Two geared motors at right angles tip the tray of a bench mixer through cranks and upright rods. One piece must hold both motors and the central post in line. Datum: post axis, z 0 on the base's pads.

- Motors: gearbox faces at x 28 (shaft along x, at y 14) and y −28 (shaft along y, at x −14), both at z 30, shafts pointing inward. Pilot 25 mm, four M4 on a 32 mm circle.
- Rod force: 375 N at the drive's rated torque, vertical, 28 mm inward of each gearbox face.
- Post: 20 mm across; M5 from below at (±5,0), 2.5 mm pins at (0,±6.5).
- Base: M4 screws from below at (9,31), (−31,−9), (−42,42).
- Slotted sensors: M3 at (2,14), (−14,−2); 2 mm pegs at (14.5,14), (−14,−14.5).
- Free height: 58 mm.
- 2,000 a year.

Both motors and the post refer to each other, so I make one bracket: 3 mm 5052-H32, laser-cut, with two flanges bent up at right angles. This alloy bends well; the inside radius is 4 mm.

Each flange is 64 mm wide and reaches 51 mm above the pads, under the free height. The gearbox pilot sits in its 25.1 mm hole. The rod's 375 N acts 26.5 mm from the middle of the sheet, which gives 9.9 N m. Through the lower screw holes about 44 mm of width is left, so the stress is 9,900 / (44 × 3²/6) = 150 MPa. The alloy yields at about 190 MPa. I expect a small spot under the gearbox to get there, and more of it when a hand drives the motor back against the gearbox's friction. I accept that for an overload and would go thicker if a test shows more.

The base screws come from below, so the floor has three 5.4 mm holes for clinch nuts. Sensor and pin holes are drilled in the same floor, clear of the bends.

CAD program (build123d, mm):

```python
"""Bracket. Here z 0 is the bench, 14 mm below the base's pads; x and y start at the post's axis."""

from build123d import *

M5_CLEAR = 5.5
BOTTOM_Z = 10
WALL = 3
FLOOR_Z = BOTTOM_Z + WALL
PAD_Z = FLOOR_Z + 1
POST_HOLES = 10
DOWEL_D = 2.5
FOOT_DOWELS = [(0, -6.5), (0, 6.5)]
AXLE_Z = 44
CRANK_OFF = 14
CRANK_AT = 12
VANE_T = 1
VANE_AT, SENSOR_EAR, SENSOR_PEG, PEG_D = CRANK_AT - VANE_T / 2, 9.5, -3, 2
BRACKET_T, BRACKET_R, FLANGE_AT, FLANGE_FROM, FLANGE_TO, FLANGE_TOP = 3, 4, 25, -12, 52, 65
BRACKET_Z = PAD_Z + BRACKET_T
BRACKET_NUTS, CLINCH_HOLE = [(9, 31), (-31, -9), (-42, 42)], 5.4
GEARBOX_PILOT = 25
GEARBOX_PCD = 32
UNITS = {"pitch": Plane((0, CRANK_OFF, AXLE_Z), x_dir=(0, 1, 0), z_dir=(1, 0, 0)), "roll": Plane((-CRANK_OFF, 0, AXLE_Z), x_dir=(-1, 0, 0), z_dir=(0, -1, 0))}


def four(pcd):
    return [Vector(pcd / 2, 0).rotate(Axis.Z, 45 + 90 * k) for k in range(4)]


def post_screws():
    return [(s * POST_HOLES / 2, 0) for s in (-1, 1)]


def flange_face():
    """A flange of the bracket in its unit's frame, without its outline: what is cut out of it."""
    with BuildSketch(mode=Mode.PRIVATE) as holes:
        Circle(GEARBOX_PILOT / 2 + 0.05)
        with Locations(*four(GEARBOX_PCD)):
            Circle(2.15)
    return holes.sketch


def sensor_place(unit):
    at = UNITS[unit].from_local_coords((0, 0, VANE_AT))
    return Plane((at.X, at.Y, BRACKET_Z), x_dir=-UNITS[unit].z_dir, z_dir=(0, 0, 1)).location


def sensor_holes(x):
    return [(sensor_place(unit) * Pos(x, 0)).position for unit in UNITS]


def bracket_floor():
    edge = FLANGE_AT - BRACKET_R
    with BuildSketch(mode=Mode.PRIVATE) as floor:
        Polygon((edge, FLANGE_FROM), (edge, FLANGE_TO), (-FLANGE_TO, FLANGE_TO), (-FLANGE_TO, -edge), (-FLANGE_FROM, -edge), align=None)
        for d, places in ((CLINCH_HOLE, BRACKET_NUTS), (M5_CLEAR, post_screws())):
            with Locations(*places):
                Circle(d / 2, mode=Mode.SUBTRACT)
    return floor.sketch


with BuildPart() as bracket:
    with BuildSketch(Plane.XY.offset(PAD_Z)):
        add(bracket_floor())
    extrude(amount=BRACKET_T)
    for d, places in ((3, sensor_holes(SENSOR_EAR)), (PEG_D, sensor_holes(SENSOR_PEG)), (DOWEL_D, FOOT_DOWELS)):
        with Locations(*places):
            Hole(d / 2)
    for unit in UNITS.values():
        across = Plane(unit.x_dir * FLANGE_FROM, x_dir=unit.z_dir, z_dir=unit.z_dir.cross(Vector(0, 0, 1)))
        with BuildSketch(across):
            with Locations((FLANGE_AT - BRACKET_R, BRACKET_Z + BRACKET_R)):
                Circle(BRACKET_R + BRACKET_T)
                Circle(BRACKET_R, mode=Mode.SUBTRACT)
                Rectangle(10, 10, align=(Align.MIN, Align.MAX), mode=Mode.INTERSECT)
            with Locations((FLANGE_AT, BRACKET_Z + BRACKET_R)):
                Rectangle(BRACKET_T, FLANGE_TOP - BRACKET_Z - BRACKET_R, align=Align.MIN)
        extrude(amount=FLANGE_TO - FLANGE_FROM, dir=unit.x_dir)
        with BuildSketch(unit.offset(FLANGE_AT)):
            add(flange_face())
        extrude(amount=BRACKET_T, dir=unit.z_dir, mode=Mode.SUBTRACT)

result = bracket.part
```
